Two uprights carry the rear of a shelf over a bench chiller's base, one at each side, and the same piece must serve both; at 400 chillers a year that makes 800. Base and shelf are folded trays whose rims face each other, with inner faces in one vertical plane, 1.5 mm inside bend radii and 388 mm from the base's floor to the shelf's underside. Each upright takes 4.2 mm tapping screws from outside, in pairs 16 mm apart, 12.5 mm above the floor and 12.5 mm below the shelf; it carries 30 N from a filled bath, in warm dry air, and a lagged pipe passes 21 mm in front of the line midway between the screws.

With 30 N to carry, weight does not decide this part; it must keep the shelf from swaying and be quick to screw on. I fold a channel from laser-cut 1.5 mm galvanised steel. Even across the screw holes its section is about 75 mm², so the stress is 30 / 75 = 0.4 MPa.

The web is 36 mm wide, which leaves at least 3 mm to the lagged pipe and room for two screws side by side. A pair at each end resists turning, as a single screw would not. Flanges 12.75 mm deep stop the web bending sideways.

The channel is 383 mm long. Its ends stay 2.5 mm short of floor and shelf, clear of the trays' 1.5 mm bend radii, so the web lies flat on both rims and the screws carry the load. They cut their thread in 3.2 mm holes. The channel is symmetrical, so turned round it fits the other side.

The model, in build123d:

```python
"""Post, drawn where it stands at one side: z = 0 is the bench, 17.5 below the base's floor; x = 0 is the chiller's middle, and y = 0 is midway between the screws."""

from build123d import *

X = Vector(1, 0, 0)
Z = Vector(0, 0, 1)
T, CHASSIS_T = 1, 1.5  # panels and chassis, each bent to an inside radius of its thickness
FOOT_H = 15
TAP_PILOT = 3.2
BASE_Z = FOOT_H + T
CHASSIS_X = 98
SHELF_Z = 407
POST_Y, POST_W, POST_LIP = 432, 36, 12
POST_SCREW_YS, LOW_SCREW_Z, HIGH_SCREW_Z = (POST_Y - 8, POST_Y + 8), BASE_Z + 14, SHELF_Z - 14


def at(point, axis=Z, x_dir=None):
    """The place of a piece whose own z axis points along axis."""
    return Plane(origin=point, x_dir=x_dir, z_dir=axis).location


def folded(points, way, length, t=T, radius=None):
    """Sheet bent at each corner of a line through its middle, and run out along way."""
    plane = Plane(points[0], z_dir=way)
    with BuildPart() as sheet:
        with BuildSketch(plane):
            with BuildLine():
                FilletPolyline(*[plane.to_local_coords(Vector(p)) for p in points], radius=radius or 1.5 * t)
            trace(line_width=t)
        extrude(amount=length, dir=way)
    return sheet.part


def pierce(places, d, reach=3):
    """Round holes through the sheet at each place."""
    with Locations(*places):
        Cylinder(d / 2, 2 * reach, mode=Mode.SUBTRACT)


x, y = CHASSIS_X - 1.5 * CHASSIS_T, (POST_W - CHASSIS_T) / 2
with BuildPart() as post:
    add(folded([(*p, BASE_Z + 4) for p in ((x - POST_LIP, -y), (x, -y), (x, y), (x - POST_LIP, y))], Z, SHELF_Z - BASE_Z - 8, CHASSIS_T))
    pierce([at((x, v - POST_Y, z), X) for v in POST_SCREW_YS for z in (LOW_SCREW_Z, HIGH_SCREW_Z)], TAP_PILOT)

result = post.part
```
